- Stands a steam autoclave on the bench and encloses its mains parts. Heights count from the bench, angles from the front toward the right.
- Pot: on four M6 spacers at 92 mm radius, 45°, 135°, 225° and 315°, ends at 18 mm. Loaded machine 185 N.
- Seal to the pot: on a rim 265 mm across, at 88.5 mm.
- Front film: 111 × 35 mm, 0.8 mm thick, from 17 mm up. Through it, at 37 mm: lamp at 18° (10 mm hole), thermostat spindle at −18° (13 mm).
- Timer: 58°, 42 mm up; 8 mm hole, M3 screws 36 mm apart, body 5.5 mm behind the outside.
- C16 inlet: 180°, 33 mm up; window 27.5 × 19.5 mm, flange 50 mm wide, screws 40 mm apart.
- Fuse holder: 150°, 33 mm up; 12.5 mm hole with key.
- Leads need one cable tie.
- Heater above at 160 °C; spills, wiping.
- 2,000 a year.

Live parts sit under a 160 °C heater, so the housing is injection moulded in flame-retardant PBT-GF30 V0, with 3 mm walls and 1° draft.

- **Feet:** four hollow feet lift the floor 13 mm. Air enters through sixteen slots, and spills leave through them and a central 8 mm hole, except what runs into a foot.
- **Bosses:** each M6 screw clamps 4 mm of plastic against a spacer. Its head stays 9.4 mm above the bench.
- **Film recess:** the wall is conical, but film bends one way only. The recess is therefore a true cylinder of 130.8 mm radius, 0.5 mm deep at the bottom and 1.1 mm at the top.
- **Inlet:** the round wall would fall away 25² / (2 × 131) = 2.4 mm at the flange's ends, so a flat is sunk 3 mm there.
- **Timer:** two pads inside give its flat body a seat on the curved wall.
- **Slanted round holes:** drilled in a jig, which saves slides in the mould. Three slides remain, for the recesses and the inlet's window.
- **Tie:** two slots in the floor.

CAD program (CadQuery, mm):

```python
"""Base."""

from math import cos, radians, sin, tan
import cadquery as cq

WALL = 3
FLOOR_Z = 76
BASE_R, BASE_H, BASE_UNDER, BASE_DRAFT, FOOT_ANGLES, FOOT_R = 131, 88.5, 13, 1, (41, 73), 110
PANEL_R, PANEL_T, PANEL_W, PANEL_Z, CONTROL_Z, CONTROL_ANGLE, LAMP_HOLE, DIAL_HOLE = 130.8, 0.8, 111, (17, 52), 37, 18, 10, 13
TIMER_ANGLE, TIMER_Z, TIMER_DIAL, TIMER_FACE, TIMER_HOLE, TIMER_SCREWS, TIMER_SPOT = 58, 42, 62, -5.5, 8, 36, -1.2
INLET_Z, INLET_FACE, INLET_WINDOW, INLET_SCREWS = 33, -3, (27.5, 19.5), 40  # IEC 60320 C16
TIE_X, DRAIN_D, FUSE_ANGLE, FUSE_HOLE, FUSE_KEY = 80, 8, 150, 12.5, 2.5
PLATE_T = 8
STUD_R = 92
STUDS = 12
PILLAR_L = 50
BOSS_Z = FLOOR_Z - PLATE_T - PILLAR_L


def polar(r, angle):
    return r * cos(radians(angle)), r * sin(radians(angle))


def revolved(profile):
    points = [(0, profile[0][1]), *[(d / 2, z) for d, z in profile], (0, profile[-1][1])]
    return cq.Workplane("XZ").polyline(points).close().revolve(360, (0, 0, 0), (0, 1, 0))


def rod(d, z0, z1, slope=0.0):
    """A cylinder, or a cone of diameter d at z0 whose radius grows by slope on the way to z1."""
    return revolved([(d, z0), (d + 2 * slope * abs(z1 - z0), z1)])


def placed(part, *places):
    """Copies of a part, one at each location."""
    return cq.Workplane(obj=cq.Compound.makeCompound([part.val().moved(at) for at in places]))


def turn(axis, angle):
    return cq.Location((0, 0, 0), axis, angle)


def base_radius(z):
    return BASE_R + z * tan(radians(BASE_DRAFT))


def on_wall(angle, z):
    """On the base's outside, with z square to the wall."""
    return turn((0, 0, 1), angle) * cq.Location((0, -base_radius(z), z)) * turn((1, 0, 0), 90 + BASE_DRAFT)


def on_panel(angle):
    return turn((0, 0, 1), angle) * cq.Location((0, -PANEL_R - PANEL_T, CONTROL_Z)) * turn((1, 0, 0), 90)


timer_at, inlet_at, lamp_at, dial_at = on_wall(TIMER_ANGLE, TIMER_Z), on_wall(180, INLET_Z), on_panel(CONTROL_ANGLE), on_panel(-CONTROL_ANGLE)
timer_screws = [timer_at * cq.Location((x, 0, TIMER_SPOT)) for x in (-TIMER_SCREWS / 2, TIMER_SCREWS / 2)]
fuse_at = on_wall(FUSE_ANGLE, INLET_Z)
WALL_HOLES = [
    (dial_at, DIAL_HOLE),
    (lamp_at, LAMP_HOLE),
    (fuse_at * cq.Location((0, FUSE_HOLE / 2, 0)), FUSE_KEY),
    (fuse_at, FUSE_HOLE),
    (timer_at, TIMER_HOLE),
    *((at, 3.4) for at in timer_screws),
]
STUD_AT = [polar(STUD_R, 360 / STUDS * (i + 0.5)) for i in range(STUDS)]
PILLAR_AT = [cq.Location((x, y, 0)) for x, y in STUD_AT[1::3]]


def foot_outline(inset):
    half = radians((FOOT_ANGLES[1] - FOOT_ANGLES[0]) / 2)
    near, far = FOOT_R * cos(half) + inset, 145
    wide = lambda x: x * tan(half) - inset / cos(half)
    return [(near, -wide(near)), (far, -wide(far)), (far, wide(far)), (near, wide(near))]


def tub(inset):
    """The base as a solid with its four feet, inset from its outside."""
    foot = (
        cq.Workplane("XY", origin=(0, 0, inset))
        .polyline(foot_outline(inset)).close()
        .workplane(offset=BASE_UNDER)
        .polyline(foot_outline(inset - BASE_UNDER * tan(radians(2 * BASE_DRAFT)))).close()
        .loft()
    )
    middle = sum(FOOT_ANGLES) / 2
    feet = placed(foot, *(turn((0, 0, 1), a - 90) for a in (middle, -middle, 180 + middle, 180 - middle)))
    flat = (  # the inlet's flat
        cq.Workplane("XY")
        .box(2 * (27 + inset), 47 + inset, 5 - INLET_FACE + inset, centered=(True, False, False))
        .translate((0, -30, INLET_FACE - inset))
    )
    return (
        rod(300, BASE_UNDER + inset, BASE_H + inset)
        .union(feet)
        .intersect(rod(2 * (BASE_R - inset), 0, BASE_H + inset, tan(radians(BASE_DRAFT))))
        .cut(placed(flat, inlet_at))
    )


def panel_patch(grow, r0, r1):
    """The panel's rounded outline, between two radii."""
    z0, z1 = PANEL_Z
    ring = cq.Workplane("XY").circle(r1).circle(r0).extrude(BASE_H)
    return (
        cq.Workplane("XZ", origin=(0, -100, (z0 + z1) / 2))
        .rect(2 * PANEL_R * sin(PANEL_W / 2 / PANEL_R) + 2 * grow, z1 - z0 + 2 * grow)
        .extrude(40)
        .edges("|Y").fillet(3 + grow)
        .intersect(ring)
    )


def timer_recess():
    return placed(rod(TIMER_DIAL, -10, 5), timer_at).cut(rod(2 * BASE_R - 0.6, 0, BASE_H, tan(radians(BASE_DRAFT))))


def inlet_holes():
    z0, z1 = INLET_FACE - WALL - 0.5, INLET_FACE + 0.5
    slope = tan(radians(2 * BASE_DRAFT))
    grow = (z1 - z0) * slope
    w, h = INLET_WINDOW
    inner = cq.Sketch().rect(w, h).vertices().fillet(1)
    outer = cq.Sketch().rect(w + 2 * grow, h + 2 * grow).vertices().fillet(1 + grow)
    window = (
        cq.Workplane("XY")
        .placeSketch(inner.moved(cq.Location((0, 0, z0))), outer.moved(cq.Location((0, 0, z1))))
        .loft()
    )
    screws = placed(rod(3.4, z0, z1, slope), *(cq.Location((x, 0, 0)) for x in (-INLET_SCREWS / 2, INLET_SCREWS / 2)))
    return placed(window.union(screws), inlet_at)


def floor_holes():
    pillar_hole = revolved([(14, BASE_UNDER - 1), (13.9, BOSS_Z - 4), (7.4, BOSS_Z - 4), (7.2, BOSS_Z + 1)])
    vents = (  # vents and drains
        cq.Workplane("XY", origin=(0, 0, BASE_UNDER - 1))
        .polarArray(55, 11.25, 360, 16)
        .slot2D(30, 4)
        .extrude(WALL + 2, taper=1)
    )
    ties = (  # for a cable tie
        cq.Workplane("XY", origin=(0, 0, BASE_UNDER - 1))
        .pushPoints([(TIE_X - 3.5, 0), (TIE_X + 3.5, 0)])
        .rect(2.5, 6)
        .extrude(WALL + 2, taper=1)
    )
    return vents.union(ties).union(placed(pillar_hole, *PILLAR_AT))


def moulded_base():
    pad = cq.Workplane("XY").polyline([(-4.6, -45), (4.6, -45), (3.5, 8), (-3.5, 8)]).close().extrude(5)
    pads = placed(  # the timer's seats
        pad, *(timer_at * cq.Location((x, 0, TIMER_FACE)) for x in (-TIMER_SCREWS / 2, TIMER_SCREWS / 2))
    ).intersect(tub(WALL / 2))
    return (
        tub(0)
        .cut(tub(WALL))
        .union(pads)
        .union(placed(rod(19, BOSS_Z, BASE_UNDER + 1, 0.02), *PILLAR_AT))
        .cut(floor_holes())
        .cut(timer_recess())
        .cut(inlet_holes())
        .cut(panel_patch(0.3, PANEL_R, BASE_R + 5))
        .union(placed(rod(6, 0, -1.8, 1), *timer_screws))  # flats under the screw heads
    )


result = moulded_base().cut(rod(DRAIN_D, 0, BASE_UNDER + WALL))
for at, d in WALL_HOLES:
    result = result.cut(placed(rod(d, -6, 3), at))
```
